Each wheel motor of a small robot car hangs from the deck on one of these. We need 1,200 a year, and one shape should serve all four corners.

Datum: deck underside z = 0; gearbox outer face x = 0, outward positive; y = 0 on the motor's screw line.

- The deck's edge is at x = -3 and its top at z = 6. It has M3 threads at (-24.5, ±23.5).
- The gearbox is 18.8 thick and fixed by its inner face, with two M3 through-screws at z = -5.75 and -23.25. A 4 mm locating peg stands at z = -14.5, at y = +9.5 or -9.5 depending on the corner.
- The tyre's inner face is at x = 3 and its middle at x = 16, 20.5 from the screw line on the peg's side.
- The floor is at z = -47.

The wheel brings 6 N upward and 5 N sideways at the floor. Pupils also need places for their own M3 screws beside the deck, above its top. Drips are likely.

The motor needs a face at x = -18.8 and the pupils need one beside the deck. One strip of 1.5 mm DC01 steel, bent twice, gives both: a leg down and a flange up. Zinc plating deals with the drips.

The leg is bent out of the middle of the web, leaving an ear on each side for the deck screws. Relief slots keep the bend from tearing the ears. Even if the ear nearest the wheel carries it all, the stress at its hole is (6 x 40.5 + 5 x 46) / 3.8 mm³ = 124 MPa, under the steel's 140 MPa yield.

Peg holes on both sides of the leg make one shape fit every corner. The upper motor hole comes within about 1 mm of the bend and would distort if cut flat, so both motor holes are drilled after bending.

The flange is 60 mm long and rises to z = 23.5, with fourteen 4 mm holes in staggered rows. The upper nine clear the deck's top. Some of them face the tyre, only 3 mm away, where a nut or a screw's end would catch it. Screws there go in from outside with the wheel off, and have button heads, 1.65 mm high.

The part in FreeCAD (millimetres):

```python
"""Motor bracket. One shape for all four corners. z = 0 is the deck's underside, x = 0 the outer face."""

import math

import FreeCAD as App
import Part
from FreeCAD import Vector

DECK_T = 4
FACING_T = 2
DECK_TOP = 53
DECK_SEAT = DECK_TOP - FACING_T  # top of the deck's board, under its facing
DECK_UNDER = DECK_SEAT - DECK_T
WHEEL_R = 32.5
GEARBOX_T = 18.8
MOUNT_X = -20.5
MOUNT_PITCH = 17.5
PEG_X = -11
SHEET, BEND_R = 1.5, 1.5
BRACKET_L, BRACKET_H, BRACKET_CORNER = 60, 23.5, 4
PERF_D, PERF_PITCH, PERF_LOW = 4, 12, 6.5
PERF = [((i - (n - 1) / 2) * PERF_PITCH, PERF_LOW + row * PERF_PITCH / 2) for row, n in enumerate((5, 4, 5)) for i in range(n)]
WEB_W, LEG_W, LEG_H, RELIEF = 30, 29, 28.5, 2  # web under the deck and the motor's leg
EAR_HOLES, EAR_CORNER = [(-24.5, -23.5), (-24.5, 23.5)], 2
CLEAR_D, PEG_HOLE = 3.4, 4.5
AXLE_DROP = DECK_UNDER - WHEEL_R
LEG_HOLES = [-AXLE_DROP + side * MOUNT_PITCH / 2 for side in (1, -1)]
PEG_HOLES = [(side * (PEG_X - MOUNT_X), -AXLE_DROP) for side in (1, -1)]
PITCH = 2.54


def row(count, pitch=PITCH):
    """Offsets of a row about its middle."""
    return [(i - (count - 1) / 2) * pitch for i in range(count)]


def bend_section(centre, quarter):
    """The section of a square bend about its centre, in the quarter that the two signs give."""
    c = Vector(centre[0], 0, centre[1])
    u, v = Vector(quarter[0], 0, 0), Vector(0, 0, quarter[1])
    mid = (u + v) * math.sqrt(0.5)
    r_in, r_out = BEND_R, BEND_R + SHEET
    edges = [
        Part.Arc(c + u * r_out, c + mid * r_out, c + v * r_out).toShape(),
        Part.LineSegment(c + v * r_out, c + v * r_in).toShape(),
        Part.Arc(c + v * r_in, c + mid * r_in, c + u * r_in).toShape(),
        Part.LineSegment(c + u * r_in, c + u * r_out).toShape(),
    ]
    return Part.Face(Part.Wire(edges))


def relief_slot(x, y):
    """A bend relief from x inwards, with a round end."""
    r = RELIEF / 2
    end = x + RELIEF
    edges = [
        Part.LineSegment(Vector(end, y + r, -SHEET), Vector(x, y + r, -SHEET)).toShape(),
        Part.LineSegment(Vector(x, y + r, -SHEET), Vector(x, y - r, -SHEET)).toShape(),
        Part.LineSegment(Vector(x, y - r, -SHEET), Vector(end, y - r, -SHEET)).toShape(),
        Part.Arc(Vector(end, y - r, -SHEET), Vector(end + r, y, -SHEET), Vector(end, y + r, -SHEET)).toShape(),
    ]
    return Part.Face(Part.Wire(edges)).extrude(Vector(0, 0, SHEET))


def edges_at(shape, x, z):
    """The edges whose middle is at x and z."""
    return [e for e in shape.Edges if abs(e.CenterOfMass.x - x) < 1e-4 and abs(e.CenterOfMass.z - z) < 1e-4]


outer, leg_root = BEND_R + SHEET, BEND_R - GEARBOX_T

# web
notch_w = LEG_W + 2 * RELIEF
web = Part.makeBox(WEB_W - outer, BRACKET_L, SHEET, Vector(-WEB_W, -BRACKET_L / 2, -SHEET))
web = web.cut(Part.makeBox(WEB_W, notch_w, 3 * SHEET, Vector(leg_root - WEB_W, -notch_w / 2, -2 * SHEET)))
web = web.makeFillet(EAR_CORNER, edges_at(web, -WEB_W, -SHEET / 2))
for y in row(2, LEG_W + RELIEF):
    web = web.cut(relief_slot(leg_root, y))
for x, y in EAR_HOLES:
    web = web.cut(Part.makeCylinder(CLEAR_D / 2, SHEET, Vector(x, y, -SHEET)))

wall_bend = bend_section((-outer, BEND_R), (1, -1))
wall_bend = wall_bend.translated(Vector(0, -BRACKET_L / 2, 0)).extrude(Vector(0, BRACKET_L, 0))

# outer wall
wall = Part.makeBox(SHEET, BRACKET_L, BRACKET_H - BEND_R, Vector(-SHEET, -BRACKET_L / 2, BEND_R))
wall = wall.makeFillet(BRACKET_CORNER, edges_at(wall, -SHEET / 2, BRACKET_H))
for y, z in PERF:
    wall = wall.cut(Part.makeCylinder(PERF_D / 2, SHEET, Vector(-SHEET, y, z), Vector(1, 0, 0)))

leg_bend = bend_section((leg_root, -outer), (-1, 1))
leg_bend = leg_bend.translated(Vector(0, -LEG_W / 2, 0)).extrude(Vector(0, LEG_W, 0))

# the motor's leg
leg_x = -GEARBOX_T - SHEET
leg = Part.makeBox(SHEET, LEG_W, LEG_H - outer, Vector(leg_x, -LEG_W / 2, -LEG_H))
leg = leg.makeFillet(BRACKET_CORNER, edges_at(leg, leg_x + SHEET / 2, -LEG_H))
for y, z in PEG_HOLES:
    leg = leg.cut(Part.makeCylinder(PEG_HOLE / 2, SHEET, Vector(leg_x, y, z), Vector(1, 0, 0)))
for z in LEG_HOLES:
    leg = leg.cut(Part.makeCylinder(CLEAR_D / 2, SHEET, Vector(leg_x, 0, z), Vector(1, 0, 0)))

result = web.multiFuse([wall_bend, wall, leg_bend, leg]).removeSplitter()
Part.show(result)
```
